This is the floor of a ball machine's panning body. Datum: pan axis and the tray's underside, front toward −y, mm.
- Carries 20 kg on four castors below: two M4 threads each, 28 apart tangentially, at radius 107, at 25°, 155°, 205° and 335°.
- Bearing housing below: 28 bore kept open; M4 threads at radius 22, at 0/90/180/270°; 4 mm dowels at ±45°.
- Pan-drive bracket below: M4 nuts at x=−64 and 62, y=48 and 84; dowels at y=66. Its gears need true centres.
- Side walls above: M4 screws at x=±111, y=−131, −91, 77, 105.
- Cover skirt, 3 thick, leaning 2°: M4 screws at (0,−214,−10) and (±150,40,−10).
- Rubber wheel, 120×52, at x=−53: axis moves from y=−110, z=43 to y=−128, z=32. It runs upward at the rear; leave 25 for fingers there. Its 58 mm motor reaches x=78.
- Home sensor: M3 at (9,−111), (18,−111). Cable hole: 20 at (34,72).
- 3,000 a year.

Nearly everything here bolts to one level, so a flat sheet does the job: 1.9 mm S235, laser-cut, with only three bends. These are 20 mm wide tabs, turned down to lie along the inside of the cover's skirt. The side tabs stand on ears that reach out from the 236 mm wide floor.

The wheel needs a large opening. It runs from y = −190 to −34, which leaves 9 mm in front of the tread at its lowest position and, at its highest, about 26 mm behind it, where the rubber runs upward and could draw a finger in. In front the rubber runs downward, and a hand can reach it through the cover's launch slot: as the wheel sinks, the gap there closes from about 30 to 9 mm, so the opening alone would still trap a finger. The tilting head's designer is therefore asked for a shield of 1.2 mm sheet round the wheel's front, 2 mm off the tread, from just below the ball's path to beneath the tray, and the cover's designer for a slot that reaches 5 mm lower, to let it pass. The opening starts at y = −190 for the same reason: from −185, the shield would clear the tray by only 1 mm. As the head tilts, the shield still closes to about 5 mm from both edges, so the controller's designer is asked to reverse the tilt motor as soon as its encoder slows, as a car's window does. The machine mustn't run without all three. The strip of floor in front of the opening is 5 mm wide at its narrowest; it carries little, as the front tab hangs from the broad floor beside it. A narrow arm of the opening follows the motor, which comes within 1 mm of the tray's top.

Walls and cover screw into clinch nuts, as nobody can hold a nut there later. The four dowel holes are drilled 4.1 mm in one jig, because laser-cut screw holes with clearance wouldn't set the gears' centres. Powder coat protects the steel outdoors. The dowel holes must be drilled after it: 0.06 mm of coat on their walls would narrow them to 3.98 mm, too tight for the 4 mm dowels.

The model, in build123d:

```python
"""Tray. The pan axis is the z axis; z = 0 is the court, so the tray's underside, the brief's datum, lies at z = 72."""

import math
from bisect import bisect
from build123d import *

WALL = 3  # moulded ABS
HEM_Z = 47
WAIST_Z = 382
REAR_Y, REAR_LEAN = 157, 1.5  # the shell's flat back at the hem, and its draft
FRONT_R, CORNER_R = 322, 24
SHELL_ROWS = [(HEM_Z, -205, 152, 690, 57), (158, -197, 148, 690, 57), (270, -178, 142, 690, 57), (WAIST_Z, -144, 134, 690, 57)]
SHELL_WIDEST_Y = -4
SHELL_SWEEP = [(0, 81, 92, 10), (62, 82, 93, 10), (100, 88, 100, 10), (115, 97, 115, 10), (127, 111, 137, 9.5), (138, 136, 169, 8.5), (150, 180, 214, 6.5), (162, 226, 251, 5), (177, 270, 286, 3.5), (204, 319, 327, 2.2), (240, 352, 357, 1), (298, 368, 371, 0)]
STRETCHES = (125, 25, 270)  # lengths of half the front, a corner and a side
SHELL_SCREW_Z, SIDE_SCREW_STATION = 62, 2.75
SHEET = 1.9
PLATE = 3.04
BASE_FRONT = -106
CASTOR_R = 107
CASTOR_ANGLE = 25
CASTOR_HOLES = 28
DOWEL_HOLE = 4.1
TRAY_Z, TRAY_HALF, TRAY_BACK, TAB_W = 72, 118, 118, 20
TRAY_TOP = TRAY_Z + SHEET
UPRIGHT_X = 100
FLANGE_SCREW_X = 111
UPRIGHT_FEET = [(-140, -82), (68, 114)]
LINING_GAP = 0.1  # between the shell and the steel that it is screwed to
WHEEL_X = -53
WHEEL_W = 52
CHUTE_HALF = 36.4
CRADLE_X, CHEEK_X = WHEEL_X + CHUTE_HALF, -WHEEL_X + CHUTE_HALF  # the inner face of the motor's plate, and how far left of the pan axis the ball chute's other side plate stands


def at(point, axis=(0, 0, 1), x=None):
    return Plane(point, x_dir=x, z_dir=axis).location


def polar(radius, angle, centre=(0, 0)):
    return centre[0] + radius * math.cos(math.radians(angle)), centre[1] + radius * math.sin(math.radians(angle))


SIDES = (-1, 1)
DOWN = (0, 0, -1)
CASTORS = [Rot(0, 0, a) * Pos(CASTOR_R, 0, 0) for a in (CASTOR_ANGLE, 180 - CASTOR_ANGLE, 180 + CASTOR_ANGLE, -CASTOR_ANGLE)]
SENSOR_HOLES = (-9, 0)
SENSOR_EYE = 9
SENSOR_SEAT = 3.4
SENSOR_DROP = 25
PAN_SENSOR = at((SENSOR_EYE, BASE_FRONT - 1.5 * PLATE, TRAY_TOP - SENSOR_DROP), DOWN, (-1, 0, 0))
GROMMET_D, GROMMETS = 20, [Pos(34, 72, TRAY_Z), at((UPRIGHT_X, 10, 302), (1, 0, 0))]  # cable ways


def sensor_screws(*sensors):
    return [sensor * Pos(x, 0, SENSOR_SEAT) for sensor in sensors for x in SENSOR_HOLES]


TRAY_SCREWS = [Pos(s * FLANGE_SCREW_X, y, TRAY_TOP + SHEET) for s in SIDES for a, b in UPRIGHT_FEET for y in (a + 9, b - 9)]
HAT = (-52, 50, 36, 96)  # the pan motor's bracket: its legs' inner faces in x, its edges in y
HAT_SCREWS = [Pos(x, y, TRAY_TOP) for x in (HAT[0] - 12, HAT[1] + 12) for y in (HAT[2] + 12, HAT[3] - 12)]
HOUSING_SCREWS = [Pos(*polar(22, a), TRAY_TOP) for a in (0, 90, 180, 270)]
HAT_DOWELS, HOUSING_DOWELS = [Pos(x, (HAT[2] + HAT[3]) / 2, TRAY_TOP) for x in (HAT[0] - 12, HAT[1] + 12)], [Pos(*polar(22, a), TRAY_TOP) for a in (-45, 45)]
CASTOR_SCREWS = [c * Pos(0, s * CASTOR_HOLES / 2, TRAY_TOP) for c in CASTORS for s in SIDES]


def pierce(places, diameter, length=16):
    """Holes in the piece being built, along z of each place."""
    with Locations(*places):
        Cylinder(diameter / 2, length, mode=Mode.SUBTRACT)


def outline(points, radii=None):
    """A flat outline through points; radii rounds the corners at some of them, by their number."""
    with BuildSketch() as shape:
        Polygon(*points, align=None)
        for k, radius in (radii or {}).items():
            fillet(shape.vertices().sort_by_distance(points[k])[0], radius)
    return shape.sketch


def flange(plane, a, b, angle, t, length, shape=None, radius=None, rounds=None):
    """Bends the sheet that lies on plane along the edge a-b, toward its left and up by angle, and adds a flange. Gives the flange's plane: x along the bend, y away from it."""
    a, b = plane.from_local_coords(a), plane.from_local_coords(b)
    start, width = Plane(a, x_dir=b - a, z_dir=plane.z_dir), (b - a).length
    centre = t + (radius or t) if angle > 0 else -(radius or t)
    section = Face(Wire.make_polygon([start.from_local_coords(p) for p in ((0, 0, 0), (width, 0, 0), (width, 0, t), (0, 0, t))]))
    add(Solid.revolve(section, abs(angle), Axis(start.from_local_coords((0, 0, centre)), start.x_dir * angle)))
    end = Plane(start.location * Pos(0, 0, centre) * Rot(angle, 0, 0) * Pos(0, 0, -centre))
    if length:
        extrude(end * outline(shape or [(0, 0), (width, 0), (width, length), (0, length)], rounds), t, dir=end.z_dir)
    return end


CLEAR = {3: 3.4, 4: 4.5, 5: 5.5, 6: 6.6, 8: 9}
CLINCH_HOLE = {3: 4.2, 4: 5.4, 5: 6.4}


def through(rows, x):
    """The values at x on the polynomials through rows (x, a, b, ...)."""
    weights = [math.prod((x - o[0]) / (r[0] - o[0]) for o in rows if o is not r) for r in rows]
    return [sum(w * r[i] for w, r in zip(weights, rows)) for i in range(1, len(rows[0]))]


def eased(rows, x):
    """The values at x on smooth curves through rows (x, a, b, ...) that never overshoot them."""
    x = min(x, rows[-1][0])
    k = min(bisect([r[0] for r in rows], x), len(rows) - 1) - 1
    rate = lambda j, i: (rows[j + 1][i] - rows[j][i]) / (rows[j + 1][0] - rows[j][0]) if 0 <= j < len(rows) - 1 else 0
    slope = lambda j, i: 2 * p * q / (p + q) if (p := rate(j - 1, i)) * (q := rate(j, i)) > 0 else 0
    h = rows[k + 1][0] - rows[k][0]
    t = (x - rows[k][0]) / h
    return [(1 - t) ** 2 * ((1 + 2 * t) * rows[k][i] + t * h * slope(k, i)) + t * t * ((3 - 2 * t) * rows[k + 1][i] + (t - 1) * h * slope(k + 1, i)) for i in range(1, len(rows[0]))]


def bevel(sweep, station):
    return eased(sweep, sum(length * min(max(station - k, 0), 1) for k, length in enumerate(STRETCHES)))


def plan_arcs(front, front_r, half, widest, side_r, rear_r, back):
    """Half a cover's plan, from the middle of the front: arcs (x, y, radius, from angle, to angle) of front, corner, side and rear corner."""
    fy, sx = front + front_r, half - side_r
    apart = math.hypot(sx, widest - fy)
    a = math.atan2(widest - fy, sx) + math.acos((apart**2 + (front_r - CORNER_R) ** 2 - (side_r - CORNER_R) ** 2) / (2 * apart * (front_r - CORNER_R)))
    cx, cy = (front_r - CORNER_R) * math.cos(a), fy + (front_r - CORNER_R) * math.sin(a)
    b, c = math.atan2(cy - widest, cx - sx), math.asin((back - rear_r - widest) / (side_r - rear_r))
    return [(0, fy, front_r, -math.pi / 2, a), (cx, cy, CORNER_R, a, b), (sx, widest, side_r, b, c), (sx + (side_r - rear_r) * math.cos(c), back - rear_r, rear_r, c, math.pi / 2)]


def on_plan(arcs, station, z, out=0):
    """The point at a station along the arcs and the flat back that follows them, moved outward by out."""
    k = min(int(station), len(arcs) - 1)
    x, y, r, a, b = arcs[k]
    if station > len(arcs):
        return Vector(x * (len(arcs) + 1 - station), y + r + out, z)
    a += (b - a) * (station - k)
    return Vector(x + (r + out) * math.cos(a), y + (r + out) * math.sin(a), z)


def shell_wall(station, z, out=0):
    front, half, side_r, rear_r = through(SHELL_ROWS, z)
    back = REAR_Y - (z - HEM_Z) * math.tan(math.radians(REAR_LEAN))
    return on_plan(plan_arcs(front, FRONT_R, half, SHELL_WIDEST_Y, side_r, rear_r, back), station, z, out)


def skirt_seat(station):
    """The place of a screw on the shell's skirt, square to the wall."""
    point = lambda du, dz: shell_wall(station + du, SHELL_SCREW_Z + dz, bevel(SHELL_SWEEP, station + du)[2])
    along = (point(0.001, 0) - point(-0.001, 0)).normalized() if station else Vector(1, 0, 0)
    return point(0, 0), along.cross(point(0, 1) - point(0, -1)).normalized()


(front_seat, front_normal), (side_seat, side_normal) = skirt_seat(0), skirt_seat(SIDE_SCREW_STATION)
SHELL_SCREWS = [at(front_seat, front_normal), *(at((s * side_seat.X, side_seat.Y, side_seat.Z), (s * side_normal.X, side_normal.Y, side_normal.Z)) for s in SIDES)]
HOUSING_LIP_D = 28

tabs = []
for seat in map(Plane, SHELL_SCREWS):  # each tab lies along the shell's skirt
    out = Vector(seat.z_dir.X, seat.z_dir.Y).normalized()
    depth = WALL + LINING_GAP + 2 * SHEET + seat.z_dir.Z * (TRAY_Z - SHEET - SHELL_SCREW_Z)
    middle, along = seat.origin - out * (depth / seat.z_dir.dot(out)), Vector(-out.Y, out.X) * TAB_W / 2
    tabs.append([((middle + s * along).X, (middle + s * along).Y) for s in SIDES] + [90 - math.degrees(math.asin(seat.z_dir.Z))])
front, _, side = tabs
half = [front[1], (TAB_W / 2, -198), (84, -195), (TRAY_HALF, -172), (TRAY_HALF, 0), (side[0][0] - 6, side[0][1] - 0.4), side[0], side[1], (TRAY_HALF, side[1][1] + 8), (TRAY_HALF, TRAY_BACK)]
floor = Plane.XY.offset(TRAY_Z)
with BuildPart() as tray:
    with BuildSketch(floor):
        add(outline(half + [(-x, y) for x, y in half[::-1]], {k: 4 for n in (1, 2, 3, 4, 8, 9) for k in (n, 19 - n)}))
        left, right = WHEEL_X - WHEEL_W / 2 - 5, CRADLE_X + PLATE + 4  # the lower wheel runs in this; at a high elevation the motor's plate comes down level with the tray's top, and the motor to 1 above it
        well = [(left, -190), (right, -190), (right, -143), (CHEEK_X - 6, -143), (CHEEK_X - 6, -118), (right, -118), (right, -60),
                (2 * WHEEL_X - left, -60), (2 * WHEEL_X - left, -34), (left, -34)]  # 25 clear where the tread runs up into it, so that it draws no finger in; in front, the head's finger shield passes 5 clear
        add(outline(well, dict.fromkeys(range(10), 5)), mode=Mode.SUBTRACT)
        Circle(HOUSING_LIP_D / 2, mode=Mode.SUBTRACT)
    extrude(amount=SHEET)
    for a, b, angle in tabs:
        flange(floor, b, a, -angle, SHEET, 16)
    pierce(SHELL_SCREWS + TRAY_SCREWS, CLINCH_HOLE[4], 12)
    pierce(HAT_SCREWS + HOUSING_SCREWS + CASTOR_SCREWS, CLEAR[4])
    pierce(HAT_DOWELS + HOUSING_DOWELS, DOWEL_HOLE)
    pierce(sensor_screws(PAN_SENSOR), CLINCH_HOLE[3], 70)
    pierce(GROMMETS[:1], GROMMET_D)

result = tray.part
```
